- Job: outer half of a folding joint in a drone's arm. Datum: arm axis x, butt face x = 0; pin parallel to z at x = 0, y = 15.
- Outboard: carbon tube, 35 mm outside, 32 inside.
- Inboard: a 43 mm round fork butts at x = 0. Its cheeks, 15.1 mm apart, reach 5.5 mm past that face around the pin. Each side of the gap holds 2.55 mm of bush flange and friction parts. The bushes are 7 mm outside.
- Locking sleeve: bores 43.4 mm and 40.3 mm, with a 45° lip between. It pulls the faces together, and slides back until its end is at x = 63.2, where a 1.6 mm wire ring must stop it.
- A 15.5 × 8.2 mm plug passes through.
- Fold: 130°, ending on a ramp 5.5 mm from the pin.
- Loads: 46 N m locked, 25 N m unlocked.
- Spray mist. 1,200 a year.

Most faces are round about the arm's axis, so the tongue is turned from 6061-T6, then milled at the knuckle and anodised against spray.

The tube is bonded into a 45 mm deep socket with 0.05 mm of glue gap. Three countersunk rivet holes back up the bond, with heads sunk 0.3 mm so that the sleeve slides over them. The socket is 40 mm outside; 46 N m on its 2,560 mm³ section modulus gives 18 MPa, low enough to afford the rivet holes. A 43 mm collar ends in the 45° cone for the sleeve's lip. The wire ring's groove is at x = 64.

The fork's gap, less 2.55 mm a side, leaves a lug 10 mm thick. It has 2 mm of metal round the bushes at its end. The unlocked 25 N m rests on this lug alone, and is to be tested. Reliefs beside it clear the swinging cheeks, and a flat meets the ramp at 130°.

The lead passage is wide, with one flat side towards the pin, and leaves about 2 mm beside the bush hole. Its mouth at the butt face is chamfered. Left square, the edges that the reliefs cut into it and its 1 mm step at x = 20 would chafe the leads. Those lengthwise on lug and wall, from x = 0 to 13, are therefore bevelled by about 1 mm, which reaches through the mouth's 0.8 mm chamfer, and those across at x = 13 and at the step by 0.5 mm.

The model, in build123d:

```python
"""Hinge tongue. The outer half of the fold. The sleeve's lip seats on its cone, and draws its butt face against the fork's."""

import math
from build123d import *

def polar(radius, degrees):
    return radius * math.cos(math.radians(degrees)), radius * math.sin(math.radians(degrees))


PRESS = 0.02
TUBE_D = 35
BOND_GAP = 0.1
SOCKET_D = 40
TONGUE_SOCKET = (22, 67)
RIVET_X = 32
RIVET_ANGLES = (0, 90, 180)
RIVET_HOLE = 3.3
RIVET_HEAD = 6
RIVET_SINK = 0.3
RIVET_CONE = 120
JOINT_D, JOINT_BORE, MOUTH_D, LIGHT_BORE = 43, 18, 18.5, 32  # inside the sleeve
WAY_D, WAY_Y, WAY_CORNER, WAY_DEPTH, WAY_CHAMFER = 34, 7.5, 6, 20, 0.8  # the leads' way is widened, all but a flat beside the pin
LOCK_D = 45
CONE_X = 15  # where the tongue's collar slopes down to its socket
PIN_Y = 15
HINGE_BUSH_D = 7
LUG_L, LUG_Y, LUG_T, LUG_ROUND = 5.5, 9.5, 10, 4  # the lug alone carries an unlocked arm
RELIEF_DEPTH = 13
RELIEF_Y, RELIEF_Z = 4.5, 16.1  # where the reliefs meet the wall of the leads' way
WAY_BREAK = 0.5  # bevel on the edges inside the leads' way; twice this on the lengthwise ones
STOP_FLAT, STOP_FLAT_X = 5.5, 16.5  # from the pin: a flat on the lug, which lies on a ramp in the slot when the arm is folded
STOP_RING_X, STOP_WIRE = 64, 1.6


def frame(at, z=(0, 0, 1), x=None):
    """A place whose z axis points along z."""
    return Location(Plane(origin=at, z_dir=z, x_dir=x))


def turned(profile, axis=Axis.Z):
    """A solid of revolution from (radius, height) corners."""
    with BuildPart() as part:
        with BuildSketch(Plane.XZ):
            Polygon(*(profile if axis == Axis.Z else [(h, r) for r, h in profile]), align=None)
        revolve(axis=axis)
    return part.part


def rod(start, way, diameter, length):
    return Solid.make_cylinder(diameter / 2, length, Plane(origin=start, z_dir=way))


def drill(start, way, diameter, depth):
    """Takes a hole out of the part that is being built."""
    add(rod(start, way, diameter, depth), mode=Mode.SUBTRACT)


def block(xs, ys, zs):
    return Solid.make_box(xs[1] - xs[0], ys[1] - ys[0], zs[1] - zs[0], Plane((xs[0], ys[0], zs[0])))


def radial(x, degrees, radius):
    """On a tube along x, z pointing out of it; the angle runs from +y over the top."""
    return frame((x, *polar(radius, degrees)), (0, *polar(1, degrees)))


RIVETS = [(RIVET_X, angle) for angle in RIVET_ANGLES]


def on_cone(diameter):
    """A corner on the tongue's 45 degree seat."""
    return diameter / 2, CONE_X + (JOINT_D - diameter) / 2


SEAT_R, FLARE, STOP_GROOVE_X = (TUBE_D + BOND_GAP) / 2, (MOUTH_D - JOINT_BORE) / 2, (STOP_RING_X - STOP_WIRE / 2, STOP_RING_X + STOP_WIRE / 2)
FORK_MOUTH = [(MOUTH_D / 2, LUG_L), (MOUTH_D / 2, 0), (JOINT_BORE / 2, -FLARE)]
TONGUE_COLLAR = [(JOINT_D / 2, -LUG_L), on_cone(JOINT_D), on_cone(SOCKET_D)]
TONGUE_GROOVE = [(SOCKET_D / 2, STOP_GROOVE_X[0]), *(((SOCKET_D - STOP_WIRE) / 2, x) for x in STOP_GROOVE_X), (SOCKET_D / 2, STOP_GROOVE_X[1])]
TONGUE_END = [(SOCKET_D / 2, TONGUE_SOCKET[1] - 0.5), (SOCKET_D / 2 - 0.5, TONGUE_SOCKET[1])]
TONGUE_INSIDE = [(SEAT_R + 0.5, TONGUE_SOCKET[1]), (SEAT_R, TONGUE_SOCKET[1] - 0.5), (SEAT_R, TONGUE_SOCKET[0]), (LIGHT_BORE / 2, TONGUE_SOCKET[0]), (LIGHT_BORE / 2, WAY_DEPTH + WAY_BREAK), (LIGHT_BORE / 2 + WAY_BREAK, WAY_DEPTH), (LIGHT_BORE / 2, WAY_DEPTH - 1), (JOINT_BORE / 2, RELIEF_DEPTH)]
TONGUE_MOUTH = [(r, -x) for r, x in reversed(FORK_MOUTH)]


def leads_way():
    """Seen along the arm."""
    with BuildSketch() as way:
        Circle(WAY_D / 2)
        with Locations((WAY_Y, 0)):
            Rectangle(WAY_D, WAY_D, align=(Align.MIN, Align.CENTER), mode=Mode.SUBTRACT)
        fillet(way.vertices().filter_by(lambda v: v.X > 0), WAY_CORNER)
    return way.sketch


def shape_knuckle(side):
    """What fork and tongue share: a lug with a round back on that side of the butt face, and a way for the leads, chamfered at its mouth."""
    with BuildSketch() as waste:
        Rectangle(LUG_L + 1, 2 * LOCK_D, align=(Align.MIN if side > 0 else Align.MAX, Align.CENTER))
        with Locations((0, LUG_Y + LOCK_D)):
            RectangleRounded(2 * LUG_L, 2 * LOCK_D, LUG_ROUND, mode=Mode.SUBTRACT)
    extrude(waste.sketch, amount=LOCK_D, both=True, mode=Mode.SUBTRACT)
    with BuildPart() as way:
        extrude(Plane.YZ * leads_way(), amount=-side * WAY_DEPTH)
        extrude(Plane.YZ * offset(leads_way(), WAY_CHAMFER, mode=Mode.PRIVATE), amount=-side * WAY_CHAMFER)
        chamfer(way.faces().filter_by(Plane.YZ).sort_by(lambda f: abs(f.center().X))[1].outer_wire().edges(), WAY_CHAMFER - 0.01)
    add(way.part, mode=Mode.SUBTRACT)


def relief(side):
    """Room for one of the fork's cheeks, on that side of the lug. Its edges in the leads' way are bevelled, lengthwise and at its floor."""
    corners = [(LOCK_D, LUG_T / 2), (WAY_Y + 2 * WAY_BREAK, LUG_T / 2), (WAY_Y - 2 * WAY_BREAK, LUG_T / 2 - 4 * WAY_BREAK),
               (RELIEF_Y - 4 * WAY_BREAK, RELIEF_Z), (RELIEF_Y, RELIEF_Z + 2 * WAY_BREAK), (RELIEF_Y, LOCK_D), (LOCK_D, LOCK_D)]
    with BuildSketch() as section:
        Polygon(*[(y, side * z) for y, z in corners], align=None)
    with BuildPart() as room:
        extrude(Plane.YZ.offset(RELIEF_DEPTH - 2 * WAY_BREAK) * offset(leads_way(), 2 * WAY_BREAK, mode=Mode.PRIVATE), amount=5 * WAY_BREAK, both=True)
        chamfer(room.faces().sort_by(Axis.X)[-1].edges(), 4 * WAY_BREAK)  # passes the floor's edge at 45 degrees
        add(block((-LUG_L, RELIEF_DEPTH), (-2 * LOCK_D, 2 * LOCK_D), (-2 * LOCK_D, 2 * LOCK_D)))
        extrude(Plane.YZ * section.sketch, amount=LOCK_D, both=True, mode=Mode.INTERSECT)
    return room.part


def countersink(diameter):
    """A corner on the cone under a rivet's head: radius, and height over the socket's face."""
    return diameter / 2, (diameter - RIVET_HEAD) / 2 / math.tan(math.radians(RIVET_CONE / 2)) - RIVET_SINK


rivet_hole = turned([(0, -SOCKET_D / 4), (RIVET_HOLE / 2, -SOCKET_D / 4), countersink(RIVET_HOLE), countersink(RIVET_HEAD + 2), (0, countersink(RIVET_HEAD + 2)[1])])
with BuildPart() as tongue:
    add(turned(TONGUE_COLLAR + TONGUE_GROOVE + TONGUE_END + TONGUE_INSIDE + TONGUE_MOUTH, Axis.X))
    shape_knuckle(-1)
    for side in (1, -1):
        add(relief(side), mode=Mode.SUBTRACT)
    add(block((-LUG_L, STOP_FLAT_X), (PIN_Y + STOP_FLAT, LOCK_D), (-LOCK_D, LOCK_D)), mode=Mode.SUBTRACT)
    drill((0, PIN_Y, -LUG_T), (0, 0, 1), HINGE_BUSH_D - PRESS, 2 * LUG_T)
    add([rivet_hole.moved(radial(x, angle, SOCKET_D / 2)) for x, angle in RIVETS], mode=Mode.SUBTRACT)

result = tongue.part
```
